- Need: hold a slim stylus on the padded hand strap of a portable instrument, ready to be pulled off with one hand.
- The stylus barrel is a tube 8 mm outside and 6 mm inside. An end piece closes it, with a 5.9 mm spigot that enters the bore and an 8 mm shoulder. The clip is held between the tube's end and that shoulder, and all three are glued.
- The clip goes over the top edge of the pad and grips two layers of padded fabric, together 4 mm thick, against the barrel. The pad is 111 mm long below that edge. It is folded round the strap, and the clip's arm runs inside the fold, beside the strap, where 5.4 mm is free behind the two layers.
- Pulled off and pushed on many times a day; sweat and dirt.
- Yearly number: 4,000.

Repeated bending in sweat asks for stainless spring steel: 301 strip, 0.6 mm thick, cut by laser and bent with simple tools in a hand press, since 4,000 a year don't pay for multi-slide tooling.

One end is a ring, 8 mm outside and 6 mm inside. It sits on the spigot flush with the barrel, so no screw or rivet is needed. From it a 5 mm wide arm runs out and turns down beside the barrel. The inner bend radius is 2.4 mm, four times the thickness, which hard strip can take.

The gap between arm and barrel is 3.8 mm at the top, slightly less than the 4 mm of fabric. The straight part is 26 mm long. By itself it has a stiffness of 193,000 x 5 x 0.6³ / (4 x 26³) = 3 N per millimetre, which is 0.34 mm of give per newton. The first bend and the strip between it and the ring, 5.8 mm at a lever of about 28 mm, give another 12 x 28² x 5.8 / (193,000 x 5 x 0.6³) = 0.26 mm. That leaves 1.7 N per millimetre at the end of the straight part, so bending the arm further in at forming adds grip without making it hard to pull off. This is needed: with the arm parallel to the barrel, the 0.2 mm of squeeze would give only 0.3 N. With friction of about 0.3 on both faces that holds 0.2 N, little more than the weight of the 15 g stylus, and a jolt would shake it off. The first bend is therefore 93 degrees. The gap at the end of the straight part is then 2.4 mm, the grip up to 2.7 N and the pull to take it off up to 1.6 N, ten times the stylus's weight. The last 8 mm flares out by 30 degrees and guides the clip over the pad's edge. Its corners are rounded to 1.5 mm, since square ones would catch the fabric and scratch fingers, and the blanks are tumbled before bending to take off the burr.

CAD program (OpenSCAD, mm):

```openscad
// Stylus clip.

$fn = 96;

STYLUS_D = 8;
STYLUS_BORE = 6;
CLIP_T = 0.6;
CLIP_W = 5;
CLIP_RUN = [5.4, [2.7, -93], 26, [2.7, 30], 8];  // inside the pad; the arm leans in by 3 degrees to grip it
CLIP_CORNER = 1.5;  // at the arm's free end; the blank is tumbled before bending

eps = 0.01;

// Chord of an arc that sets off along heading and turns by turn.
function chord(radius, heading, turn) =
    2 * radius * sin(abs(turn) / 2) * [cos(heading + turn / 2), sin(heading + turn / 2)];

// Points along a run, each with its heading: lengths are straight, [radius, turn] are bends.
function path(run, at, heading = 0, i = 0) =
    i == len(run) ? [[at, heading]] :
    is_num(run[i]) ?
        concat(
            [[at, heading]],
            path(run, at + run[i] * [cos(heading), sin(heading)], heading, i + 1)
        ) :
    let (radius = run[i][0], turn = run[i][1], n = ceil($fn * abs(turn) / 360))
        concat(
            [for (k = [0 : n - 1])
                [at + chord(radius, heading, turn * k / n), heading + turn * k / n]],
            path(run, at + chord(radius, heading, turn), heading + turn, i + 1)
        );

// Points of a path moved sideways, to the left of its heading.
function beside(stations, d) =
    [for (s = stations) s[0] + d * [-sin(s[1]), cos(s[1])]];

// A bent strip that follows a run in the xz plane, resting on z = 0 at its start,
// with rounded corners at its far end.
module strip(run, thick, wide, corner) {
    stations = path(run, [0, thick / 2]);
    last = len(stations) - 1;
    tip = stations[last][0];
    heading = stations[last][1];
    right = beside(stations, -thick / 2);

    difference() {
        rotate([90, 0, 0])
            linear_extrude(wide, center = true)
                polygon(concat(
                    beside(stations, thick / 2),
                    [for (i = [last : -1 : 0]) right[i]]
                ));

        translate([tip[0], 0, tip[1]])
            rotate([0, -heading, 0])
                linear_extrude(thick + 2 * eps, center = true)
                    for (side = [0, 1])
                        mirror([0, side])
                            translate([-corner, wide / 2 - corner])
                                difference() {
                                    square(corner + eps);
                                    circle(corner);
                                }
    }
}

module clip() {
    difference() {
        union() {
            cylinder(h = CLIP_T, d = STYLUS_D);
            strip(CLIP_RUN, CLIP_T, CLIP_W, CLIP_CORNER);
        }
        translate([0, 0, -eps])
            cylinder(h = CLIP_T + 2 * eps, d = STYLUS_BORE);
    }
}

clip();
```
